- Where it goes: on the outer face of the right wing's end rib, rounding off the thick front part and holding a small radio aerial.
- Rib section, from the leading edge: nose 12 mm above the underside; top at 29 mm high 15 mm back, 39.5 at 58 and 41 at 87; underside flat from 50 back.
- Aerial: an upright stub with a 5 mm shank, 10 mm long. It stands 60 mm back and 4 mm outboard of the rib, with its collar 40 mm above the underside.
- Its 1.4 mm lead comes through a 7 mm hole in the rib, 60 mm back and 6 mm up, and must bend upward inside.
- The cap must not screen the aerial.
- Stay within 25 mm outboard.
- Painted; 30 a year, no mould.

An aerial needs a holder that radio waves pass through, which rules out metal, and the shape curves in every direction. Printed PA12 gives both without a mould.

The cap follows the rib's section over the first 84 mm and ends there in a blunt back face. Outward its height shrinks smoothly, to 92% at 7 mm, 70% at 13 mm and 35% at 17 mm, so the end is rounded.

Behind the rib face there is a pocket, 44 mm long and 8 mm deep, from 4.5 to 30 mm above the underside. The lead enters near its floor and has room to turn up without a kink. Above the pocket about 9 mm of solid nylon remain. A 5.1 mm hole through it takes nearly the whole shank, which is glued in, and holds the stub upright. It is printed with its outer end up, so the flat joint face lies at the bottom, and then painted.

CAD program (FreeCAD, mm):

```python
"""Right tip cap. On the tip rib, outward along -Y."""

import FreeCAD as App
import Part
from FreeCAD import Vector

HINGE_X = -190
HINGE_GAP = 1
WING_TOP = [(0, 12), (-4, 21), (-15, 29), (-30, 34.5), (-58, 39.5), (-87, 41), (-116, 40), (-145, 36.5), (HINGE_X + HINGE_GAP, 28)]
WING_CHIN = [(0, 12), (-4, 6), (-15, 2.4), (-30, 0.7), (-50, 0)]
TIP_L = 17
TIP_CHORD = 84
TIP_AERIAL_X = -60


def tip_section(top, f, out):
    def shrunk(points):
        return [Vector(-TIP_CHORD + (x + TIP_CHORD) * (0.4 + 0.6 * f), -out, 19 + (z - 19) * f) for x, z in points]

    upper, lower = shrunk(top), shrunk([*WING_CHIN, (-TIP_CHORD, 0)])
    nose = Part.BSplineCurve()
    nose.interpolate(upper[::-1] + lower[1:])
    return Part.Wire([nose.toShape(), Part.LineSegment(lower[-1], upper[-1]).toShape()])


top = [p for p in WING_TOP if p[0] > -TIP_CHORD] + [(-TIP_CHORD, WING_TOP[5][1])]
sections = [tip_section(top, f, out) for f, out in ((1, 0), (0.92, 7), (0.7, 13), (0.35, TIP_L))]
cap = Part.makeLoft(sections, True, False, False, 8)
cap = cap.cut(Part.makeBox(44, 8, 25.5, Vector(TIP_AERIAL_X - 14, -8, 4.5)))
cap = cap.cut(Part.makeCylinder(5.1 / 2, 20, Vector(TIP_AERIAL_X, -4, 25)))

result = cap
Part.show(result)
```
